The forearm of a desktop robot arm is a box with a claw in front. This piece closes the box on top and also carries the claw. Datum: the middle between the box's walls and of their length, x toward the claw. The walls are 37 mm long and 3 mm thick, with inner faces at y = ±15 mm, and each has a slot of 20.15 x 3.2 mm centred on x = 0, to be glued. The claw's 3 mm mounting plate lies on the upper face and is held by two M3 screws at x = 23.8 mm, y = ±3.6 mm, with nuts below. The claw's motor fills the space from x = 30 mm onward. The claw weighs 26 g, centred near x = 42 mm, and holds 20 g at x = 87 mm. Indoors; 2,000 pieces a year.

Making lid and bracket one piece saves a joint just where the claw's weight bends it. I cut it by laser from 3 mm acrylic, which fits the slots.

The box part is 37 x 30 mm with a 20 mm tab on each side, chamfered to enter the slots. From its front edge at x = 18.5 mm, a tongue 22 mm wide runs out 9.3 mm, to x = 27.8 mm. That leaves 2.2 mm to the motor and 2.35 mm of material ahead of the 3.3 mm screw holes. The tongue's inside corners are rounded at R0.5, as a sharp one would start a crack.

The weakest section is through the screw holes: 15.4 x 3²/6 = 23 mm³. The moment there is (20 x 63 + 26 x 18) g mm, or 17 N mm, so the stress stays under 1 MPa. Two 3.8 mm holes in the lid remain unused.

The part in build123d (millimetres):

```python
"""Elbow top."""

from build123d import *

SHEET = 3
M3_HOLE = 3.3
INSIDE_R = 0.5
BOX_L = 37
ELBOW_INSIDE = 30
TAB_L, TAB_CHAMFER = 20, 0.4
SPARE_D, SPARE_PITCH = 3.8, 28.6  # empty holes at both ends of tops and floors
TONGUE_L, TONGUE_W = 9.3, 22
CLAW_X = 36  # from the middle of the elbow box
MOUNT_X, MOUNT_PITCH = 12.2, 7.2
MOUNTS = [Pos(-MOUNT_X, side * MOUNT_PITCH / 2) for side in (-1, 1)]


def inside_corners(builder):
    """The sharp hollow corners of the outline that is being sketched."""
    face = builder.face()
    edges = face.outer_wire().edges()
    corners = []
    for vertex in face.outer_wire().vertices():
        at = Vector(vertex)
        ways = [e % 0 if (e @ 0 - at).length < 1e-5 else -(e % 1) for e in edges if min((e @ 0 - at).length, (e @ 1 - at).length) < 1e-5]
        between = ways[0] + ways[1]
        if between.length > 0.2 and not face.is_inside(at + between.normalized() * 0.05):
            corners.append(vertex)
    return corners


def tabbed_outline(inside):
    """A box's top or floor: a tab on each side, with lead-ins and relieved roots."""
    with BuildSketch() as plate:
        Rectangle(TAB_L, inside + 2 * SHEET)
        chamfer(plate.vertices(), TAB_CHAMFER)
        Rectangle(BOX_L, inside)
        with GridLocations(TAB_L + 2 * INSIDE_R, inside, 2, 2):
            Circle(INSIDE_R, mode=Mode.SUBTRACT)
        with GridLocations(SPARE_PITCH, 0, 2, 1):
            Circle(SPARE_D / 2, mode=Mode.SUBTRACT)
    return plate.sketch


outline = tabbed_outline(ELBOW_INSIDE)
with BuildPart() as top:
    with BuildSketch() as plan:
        add(outline)
        with Locations((BOX_L / 2, 0)):
            Rectangle(TONGUE_L, TONGUE_W, align=(Align.MIN, Align.CENTER))
        fillet(inside_corners(plan), INSIDE_R)
        with Locations((CLAW_X, 0)), Locations(*MOUNTS):
            Circle(M3_HOLE / 2, mode=Mode.SUBTRACT)
    extrude(amount=SHEET)

result = top.part
```
